- Joins the two legs on one side of a spraying drone and helps to carry its equipment deck.
- Datum: the drone's centre, on the deck's underside; x fore and aft, y outward, z up.
- Legs: 20 mm round aluminium tubes. Their axes pass through (±219, 211, -10). For every 552 mm down they run outward by 194 mm in x and 187 mm in y. A 3 mm hole in each leg's wall opens into this part's end, so that it can breathe in welding and heat treatment.
- Deck: 288 mm wide, centred on x = 0. It rests on this part, and its two side flanges end at y = 179.7, where they are welded on.
- A liquid tank below is drawn up against this part at z = -20. The tank's crown reaches y = about 179 and must be held sideways.
- Worst load: 800 N down through the deck's edges, in a 2 g landing on one side.
- Outdoors, with crop chemicals and daily hosing. 200 a year.

The deck's underside and the tank leave 20 mm of height, so a 20 mm round tube fills it and gives the tank a smooth seat. I take 6061 with a 3 mm wall.

Each leg carries 400 N, 75 mm from the deck's edge. That is 30 N m on a section modulus of 597 mm3, or 50 MPa.

A straight bar at the flanges' ends would at best graze the legs, whose axes stand 21 mm further out. Both ends are therefore bent outward by 24 degrees at a radius of 70 mm. The straight middle is still 314 mm long, so the whole 288 mm deck lies on it.

The tube is bent soft, and its ends are notched to the legs' 20 mm round at their true lean. The blank stops 4 mm short of the leg's axis, so the notch leaves no feather edge to burn away in welding. Solution treatment after welding to the legs, and ageing once the deck is welded on, restore most of the strength.

The part in CadQuery (millimetres):

```python
"""Cross rail. The origin is on the ground, 282 mm below the brief's datum, and outward is -y here."""

import math
import cadquery as cq

LEG_AT = (117, 113)
LEG_D = 20
LEG_WALL = 3
LEG_BEND = 70
SKID_Y, SKID_CORNER_X, KNEE_Z = 300, 311, 562
RAIL_Z, RAIL_Y, RAIL_BEND_X = 272, 190, 172

KNEE = cq.Vector(-LEG_AT[0], -LEG_AT[1], KNEE_Z)
LEG_WAY = (cq.Vector(-SKID_CORNER_X, -SKID_Y, LEG_D / 2) - KNEE).normalized()
RAIL_END = KNEE + LEG_WAY * ((RAIL_Z - KNEE_Z) / LEG_WAY.z)
RAIL_SETBACK = 4                                 # the blank ends short of the leg's axis, so that the notch leaves no feather edge

RAIL_CORNER = cq.Vector(-RAIL_BEND_X, -RAIL_Y, RAIL_Z)
RAIL_WAY = (RAIL_CORNER - RAIL_END).normalized()
RAIL_START = RAIL_END + RAIL_WAY * RAIL_SETBACK

# Each bend starts and ends this far from its corner
BEND_SETBACK = LEG_BEND * math.tan(math.atan2(RAIL_WAY.y, RAIL_WAY.x) / 2)
BEND_START = RAIL_CORNER - RAIL_WAY * BEND_SETBACK
STRAIGHT_X = RAIL_BEND_X - BEND_SETBACK

path = (
    cq.Workplane("XY", origin=(0, 0, RAIL_Z))
    .moveTo(RAIL_START.x, RAIL_START.y)
    .lineTo(BEND_START.x, BEND_START.y)
    .tangentArcPoint((-STRAIGHT_X, -RAIL_Y), relative=False)
    .lineTo(STRAIGHT_X, -RAIL_Y)
    .tangentArcPoint((-BEND_START.x, BEND_START.y), relative=False)
    .lineTo(-RAIL_START.x, RAIL_START.y)
)

rail = (
    cq.Workplane(cq.Plane(origin=RAIL_START, xDir=(0, 0, 1), normal=RAIL_WAY))
    .circle(LEG_D / 2)
    .circle(LEG_D / 2 - LEG_WALL)
    .sweep(path)
)

# The legs notch the ends of the rail
notch = (
    cq.Workplane(cq.Plane(origin=RAIL_END - LEG_WAY * LEG_D, xDir=LEG_WAY.cross(cq.Vector(0, 0, 1)), normal=LEG_WAY))
    .circle(LEG_D / 2)
    .extrude(2 * LEG_D)
)

result = rail.cut(notch).cut(notch.mirror("YZ"))
```
